- Closes the side of a robot's lower arm at the shoulder, and gives a rubber V-ring a face to run on.
- Arm: flat hub face, Ø184 outside and Ø156 inside, with six M4 threads on a 170 mm circle. A rubber gasket lies between.
- Through the middle comes a fixed sleeve, Ø70, which may sit up to 1.5 mm off centre.
- The V-ring sits on that sleeve. Its lip presses lightly on the cover's outer face at about Ø83, while arm and cover swing through 260° at up to 205°/s.
- Foam dust and water jets outside. The lip's track can't be painted.
- 1,000 a year.

The bare track decides the material. Mild steel would rust there and wear the lip, and aluminium would be scored by trapped dust. Cold-rolled 304 stays clean, and it's smooth enough as it comes from the mill, so the face needs no machining. The lip moves at only 0.15 m/s.

The disc is laser-cut at Ø184, flush with the hub. Its centre hole is Ø74: that leaves 2 mm round the sleeve, more than the 1.5 mm it may be off, and 4.5 mm of metal inside the lip's track, or still 3 mm when the sleeve is that far off. Six 4.5 mm holes take the screws. At 3 mm thickness the disc stays flat over its gasket.

The edges are deburred so that they can't cut the seal during assembly. The cover is then painted like the arm, with the track masked.

The part in CadQuery (millimetres):

```python
"""Shoulder cover."""

import cadquery as cq

CLEAR = {3: 3.4, 4: 4.5, 5: 5.5, 6: 6.6, 8: 9, 10: 11, 12: 13.5, 16: 18}

SLEEVE_D = 70
SLEEVE_PLAY = 2
COVER_D = 184
COVER_T = 3
ARM_COVER_HOLES = (6, 170, 4)  # count, pitch circle, screw

count, pcd, screw = ARM_COVER_HOLES
eye = SLEEVE_D + 2 * SLEEVE_PLAY

result = (
    cq.Workplane("XY")
    .circle(COVER_D / 2)
    .circle(eye / 2)
    .polarArray(pcd / 2, 0, 360, count)
    .circle(CLEAR[screw] / 2)
    .extrude(COVER_T)
)
```
